- Keeps rain and dust out between an electrics cabinet and its door.
- Cabinet face: 500 × 740, with a flat frame 20 wide round the opening. The seal is fixed to it.
- Door: a flat rim, 494 × 734 outside and 14 wide, centred on the cabinet. Shut, it stands 4.4 mm off the cabinet's face.
- Two hand-turned locks on one long edge and two hinges on the other hold the door. Closing force should stay under about 350 N in all.
- Opened daily; 0 to 40 °C, sun and rain.
- Five a year, with no cutting tool made for it.

Two small locks can't squeeze a firm rubber over 2.4 m of edge, so the seal is soft closed-cell EPDM sponge, which also stands sun and water.

It is 6 thick and closes to 4.4, a squeeze of 27%. At that squeeze the sponge pushes with about 20 kPa. A 6 mm strip along a 2,400 mm centreline then needs 2,400 × 6 × 0.020 = 288 N. Doubling the width would double the force and pass the limit.

The strip runs along the middle of the door's rim, with 4 mm of rim on each side, so a door that hangs a little off still covers it. Outside it measures 486 × 726.

Laser-cut as one closed frame, it has no joints at the corners where water could enter, and needs no die. It is glued to the cabinet.

CAD program (FreeCAD, mm):

```python
"""Door seal."""

import FreeCAD as App
import Part
from FreeCAD import Vector

CAB_Z0 = 442
CAB_Z1 = 1182
CAB_Y = 250  # half the width
DOOR_INSET = 3
SEAL_T = 6
SEAL_W = 6
DOOR_RIM_W = 14
DOOR_W, DOOR_H = 2 * (CAB_Y - DOOR_INSET), CAB_Z1 - CAB_Z0 - 2 * DOOR_INSET


def rounded_plate(width, height, thick, radius):
    plate = Part.makeBox(width, height, thick, Vector(-width / 2, -height / 2, 0))
    corners = [e for e in plate.Edges if e.BoundBox.ZLength > thick / 2]
    return plate.makeFillet(radius, corners)


def door_frame(inset, wide, thick):
    outer = rounded_plate(DOOR_W - 2 * inset, DOOR_H - 2 * inset, thick, 3)
    inner = rounded_plate(DOOR_W - 2 * (inset + wide), DOOR_H - 2 * (inset + wide), thick, 3)
    return outer.cut(inner)


def make_door_seal():
    return door_frame((DOOR_RIM_W - SEAL_W) / 2, SEAL_W, SEAL_T)


result = make_door_seal()
Part.show(result)
```
